This piece is the front of a servo motor. It bolts to an oil-filled gear case, closes it and carries the front bearing. Measure from the mounting face, backwards positive.

- Gear case: 34 H7 bore with an O-ring of 2 mm cord at its mouth; four M5 threads on a 43 mm square.
- Shaft seal, 24 outside and 7 wide, from −6.7 to 0.3.
- Ball bearing, 24 outside, from 6 to 12 mm. A plate clamps its outer ring with three M2.5 screws on a 30 mm circle.
- A shaft circlip, 18 mm across, is fitted from the front.
- Stator housing, 37 mm bore, butts at 10 mm. A 3 mm dowel at (19.5, 12) clocks it. Four M3 cap screws on 24.6 × 37 mm enter from the front.

The pinion brings 210 N across, 22 mm ahead, and 70 N along, both ways. Stay within 60 mm square. 4,000 a year.

Lugs, pockets and a stepped middle at 4,000 a year suit a die casting in A380, turned where it fits something. The die parts at half the 10 mm thickness, so the rim drafts 1.5° both ways. Four lugs, 53 mm over all, reach out to the M5 holes.

The pilot is 34 mm, with a 31 mm groove at its root: the 1.5 mm left squeezes the 2 mm cord by a quarter. Seal and bearing seats are both 24 mm, parted by a rib that takes forward thrust. Its 21 mm bore lets the circlip through.

The rear spigot ends at 11.85 mm, so the bearing stands 0.15 mm proud. Its width may fall 0.12 mm short, which leaves only 0.03 mm: turn the seat 5.85 mm deep, +0/−0.1, and the plate always clamps it. Pockets round the bearing seat keep the wall even; three ribs between them hold the M2.5 threads. Counterbores 3.5 mm deep sink the M3 heads below the mounting face.

The model, in FreeCAD:

```python
"""Front flange."""

import math
import FreeCAD as App
import Part
from FreeCAD import Vector

M25 = 2.5
M3_CLEAR = 3.4
LEAD_IN, REAMER_ROOM = 0.4, 0.8
OVER_LUGS, FLANGE_SQUARE, FLANGE_T, FLANGE_DRAFT = 53, 46, 10, 1.5
LUG_FOOT, LUG_SHOULDER, LUG_R, LUG_BLEND = 11, 15.5, 3.5, 2
MOUNT_PITCH, MOUNT_HOLE = 43, 5.5  # ISO 273 clearance holes for M5
PILOT_D, PILOT_L, PILOT_CHAMFER = 34, 6, 0.6
GROOVE_D, GROOVE_W = 31, 3  # takes the gear case's O-ring, of 2 mm cord
LIP_D, LIP_AT = 28, -7
RIB_BORE = 21
FRONT_SPIGOT_D, SPIGOT_PLAY = 37, 0.06
CORING_IN, CORING_OUT, CORING_FLOOR, CORING_RIB, LOBE_POCKET = 13.6, 17, 4.5, 5.5, 4.4
TIE_X = 12.3
TIE_Y = 18.5
TIE_BORE = 7
TIE_SEAT = 3.5
CAST_STOCK, CAST_R, PIN_DRAFT = 0.5, 0.8, 5
DOWEL_SPOT = (19.5, 12)
DOWEL_DEPTH = 6
DOWEL_PILOT = 2.85
DOWEL_SEAT = 2.98
RIB_DRAFT = 3
FRONT_BEARING = (12, 24, 6)
FRONT_BEARING_AT = 6
KEEPER_AT = FRONT_BEARING_AT + FRONT_BEARING[2]
KEEPER_CIRCLE = 30
KEEPER_THREAD = 5.5
KEEPER_NIP = 0.15  # the outer ring stands proud by more than its width may fall short, so the keeper always clamps it
FLANGE_END_AT = KEEPER_AT - KEEPER_NIP
KEEPER_ANGLES = (90, 210, 330)
SEAL_D = 24
SEAL_DEPTH = 7.3
UP, DOWN = Vector(0, 0, 1), Vector(0, 0, -1)


def slope(degrees):
    return math.tan(math.radians(degrees))


def polar(radius, angle):
    return radius * math.cos(math.radians(angle)), radius * math.sin(math.radians(angle))


def on_circle(diameter, angles):
    return [polar(diameter / 2, a) for a in angles]


def corners(x, y):
    return [(x, y), (-x, y), (-x, -y), (x, -y)]


def four_fold(eighth):
    """A whole outline from the (x, y, radius) corners that lie between the x axis and the diagonal."""
    quarter = eighth + [(y, x, r) for x, y, r in reversed(eighth) if x != y]
    return [(x * c - y * s, x * s + y * c, r) for c, s in ((1, 0), (0, 1), (-1, 0), (0, -1)) for x, y, r in quarter]


def outline(points, z, inset=0):
    """A wire at height z through counterclockwise (x, y, radius) corners, drawn in by the inset."""
    spots = [Vector(x, y, z) for x, y, r in points]
    arcs = []
    for i, spot in enumerate(spots):
        before = (spot - spots[i - 1]).normalize()
        after = (spots[(i + 1) % len(spots)] - spot).normalize()
        half = before.getAngle(after) / 2
        side = 1 if before.cross(after).z > 0 else -1
        toward = (after - before).normalize()
        corner = spot + toward * (side * inset / math.cos(half))
        radius = points[i][2] - side * inset
        reach = radius * math.tan(half)
        middle = corner + toward * (radius / math.cos(half) - radius)
        arcs.append((corner - before * reach, middle, corner + after * reach))
    edges = []
    for i, (start, middle, end) in enumerate(arcs):
        edges.append(Part.Arc(start, middle, end).toShape())
        edges.append(Part.LineSegment(end, arcs[(i + 1) % len(arcs)][0]).toShape())
    return Part.Wire(edges)


def turn(points):
    """A solid revolved about z, through (diameter, z) corners."""
    section = [Vector(d / 2, 0, z) for d, z in points]
    return Part.Face(Part.makePolygon(section + section[:1])).revolve(Vector(0, 0, 0), UP, 360)


def tapped_blind(z, spots, d, pitch, depth):
    """Blind threads, with their tap drills, as solids to cut away."""
    core, drilled = d - pitch, depth + 3 * pitch
    tools = []
    for x, y in spots:
        tools.append(Part.makeCylinder(d / 2, depth, Vector(x, y, z), DOWN))
        tools.append(Part.makeCylinder(core / 2, drilled, Vector(x, y, z), DOWN))
    return tools


def dowel_seat(z, way):
    """The dowel's reamed hole, with its drilled end, as solids to cut away."""
    spot = Vector(*DOWEL_SPOT, z)
    return [Part.makeCylinder(DOWEL_SEAT / 2, DOWEL_DEPTH, spot, way),
            Part.makeCylinder(DOWEL_PILOT / 2, DOWEL_DEPTH + REAMER_ROOM, spot, way)]


FLANGE_OUTLINE = four_fold([(FLANGE_SQUARE / 2, LUG_FOOT, LUG_BLEND), (OVER_LUGS / 2, LUG_SHOULDER, LUG_BLEND), (OVER_LUGS / 2, OVER_LUGS / 2, LUG_R)])


def cored_ring(inner, outer, mouth, floor, rib, angles):
    """Drafted pockets between two radii, parted by ribs at the given angles."""
    deep = abs(floor - mouth)
    lean = deep * slope(RIB_DRAFT)
    ring = turn([(2 * inner, mouth), (2 * outer, mouth), (2 * (outer - lean), floor), (2 * (inner + lean), floor)])
    ring.rotate(Vector(0, 0, 0), UP, angles[0])  # hides the seam in a rib
    root = rib / 2 + lean
    section = [Vector(inner / 2, y, z) for y, z in ((-rib / 2, mouth), (-root, floor), (root, floor), (rib / 2, mouth))]
    bar = Part.Face(Part.makePolygon(section + section[:1])).extrude(Vector(outer, 0, 0))
    pockets = ring.cut([bar.rotated(Vector(0, 0, 0), UP, angle) for angle in angles]).removeSplitter()
    return pockets.makeFillet(CAST_R, [e for e in pockets.Edges if abs(e.CenterOfMass.z - mouth) > CAST_R])


def flange_coring():
    return cored_ring(CORING_IN, CORING_OUT, FLANGE_END_AT + CAST_STOCK, CORING_FLOOR, CORING_RIB, KEEPER_ANGLES)


def flange_casting():
    """The flange as it leaves the die, which parts at half its thickness."""
    s, nose, back = CAST_STOCK, LIP_AT - CAST_STOCK, FLANGE_END_AT + CAST_STOCK
    half = FLANGE_T / 2 + s
    rim = outline(FLANGE_OUTLINE, FLANGE_T / 2)
    lower, upper = [Part.makeLoft([rim, outline(FLANGE_OUTLINE, FLANGE_T / 2 + way * half, half * slope(FLANGE_DRAFT))], True, True)
                    for way in (-1, 1)]
    body = Part.makeCylinder(FRONT_SPIGOT_D / 2 + s, back - nose, Vector(0, 0, nose))
    casting = lower.multiFuse([upper, body]).removeSplitter()
    pins = [Part.makeCone(LOBE_POCKET / 2, LOBE_POCKET / 2 - half * slope(PIN_DRAFT), half, Vector(x, y, FLANGE_T + s), DOWN)
            for x, y in corners(TIE_Y, TIE_X)[1:]]
    return casting.cut([flange_coring()] + pins)


FLANGE_FRONT = [(LIP_D - 0.6, LIP_AT), (LIP_D, LIP_AT + 0.3), (LIP_D, -PILOT_L), (PILOT_D - 2 * PILOT_CHAMFER, -PILOT_L), (PILOT_D, PILOT_CHAMFER - PILOT_L), (PILOT_D, -GROOVE_W)]
FLANGE_BACK = [(FRONT_SPIGOT_D - SPIGOT_PLAY - 2 * LEAD_IN, FLANGE_END_AT), (FRONT_SPIGOT_D - SPIGOT_PLAY, FLANGE_END_AT - LEAD_IN), (FRONT_SPIGOT_D - SPIGOT_PLAY, FLANGE_T)]
SEAL_SEAT = [(SEAL_D + 2 * LEAD_IN, LIP_AT), (SEAL_D, LIP_AT + LEAD_IN), (SEAL_D, LIP_AT + SEAL_DEPTH), (RIB_BORE, LIP_AT + SEAL_DEPTH)]
FRONT_SEAT = [(FRONT_BEARING[1] + 2 * LEAD_IN, FLANGE_END_AT), (FRONT_BEARING[1], FLANGE_END_AT - LEAD_IN), (FRONT_BEARING[1], FRONT_BEARING_AT), (RIB_BORE, FRONT_BEARING_AT)]
SWING = 80  # clears the corners of the lugs

turned = [*FLANGE_FRONT, (GROOVE_D, -GROOVE_W), (GROOVE_D, 0), (SWING, 0), (SWING, FLANGE_T), *FLANGE_BACK[::-1], *FRONT_SEAT, *SEAL_SEAT[::-1]]
flange = flange_casting().common(turn(turned))

holes = []
for x, y in corners(TIE_X, TIE_Y):
    holes.append(Part.makeCylinder(M3_CLEAR / 2, FLANGE_T, Vector(x, y, 0)))
    holes.append(Part.makeCylinder(TIE_BORE / 2, TIE_SEAT, Vector(x, y, 0)))
for x, y in corners(MOUNT_PITCH / 2, MOUNT_PITCH / 2):
    holes.append(Part.makeCylinder(MOUNT_HOLE / 2, FLANGE_T, Vector(x, y, 0)))
    holes.append(Part.makeCone(MOUNT_HOLE / 2 + LEAD_IN, MOUNT_HOLE / 2, LEAD_IN, Vector(x, y, 0)))
holes += tapped_blind(FLANGE_END_AT, on_circle(KEEPER_CIRCLE, KEEPER_ANGLES), M25, 0.45, KEEPER_THREAD)
holes += dowel_seat(FLANGE_T, DOWN)

result = flange.cut(holes).removeSplitter()
Part.show(result)
```
